- Holds a heavy roof cover open. It must catch by itself as the cover goes up, and let go only when a hand lifts it.
- The cover's stay ends in a pin that slides along a level slot. Datum: the pin's centre with the cover fully open.
- The pin's head, 16 mm in diameter and 7 mm thick, runs beside the slotted plate. It arrives from 231 mm away on the closing side.
- A shoulder screw, 9.96 mm in diameter with 9 mm of free length, is the pivot. It sits 70 mm toward the closing side and 22 mm above the datum.
- The wall's top is 30 mm below the datum. The shut cover leaves 87 mm above that wall.
- The 52 kg cover pushes the pin back with 52 x 9.81 x 415 x cos 65° / 216 x 0.65 ≈ 270 N.
- Outdoor damp, no upkeep.
- 160 a year.

Gravity needs no upkeep, so the pawl simply hangs from its pivot and rests with one corner on the wall. The passing pin lifts it by its sloping lower edge, and it drops in behind.

- **Holding face:** this is an arc of 65 mm radius about the pivot. The pin's push on it therefore points straight at the pivot and cannot lift the pawl. The pin's head comes to within 65.4 mm of the pivot, so the pawl falls in with 0.4 mm to spare.
- **Resting corner:** it lies 52 mm below the pivot, on the wall, which puts the arc squarely in front of the pin.
- **Thickness 8 mm:** it covers the whole 7 mm head and leaves 1 mm of play on the 9 mm shoulder.
- **Bore 10.2 mm:** loose enough to fall freely.

It is laser-cut from 304L and tumbled. Paint would wear off where the pin rubs, and rust could make the pivot stick.

CAD program (build123d, mm):

```python
"""Stay pawl. Rests on the wall's top; the stay's pin lifts it, and it drops behind the pin when the cover is up.
Its origin is the pivot, on the face toward the slotted plate; x runs toward the closing side and y upward"""

from math import asin, degrees
from build123d import *

CUT = Mode.SUBTRACT
GUIDE_T = 8
PAWL_AT = (70, 52)
PAWL_R = 65
PAWL_HUB = 11


def sector(radius, start, end):
    with BuildSketch() as fan:
        with BuildLine():
            rim = CenterArc((0, 0), radius, start, end - start)
            Polyline(rim @ 1, (0, 0), rim @ 0)
        make_face()
    return fan.sketch


with BuildPart() as pawl:
    with BuildSketch():
        add(sector(PAWL_R, 185, 180 + degrees(asin(PAWL_AT[1] / PAWL_R))))
        Circle(PAWL_HUB)
        Circle(5.1, mode=CUT)
    extrude(amount=GUIDE_T)

result = pawl.part
```
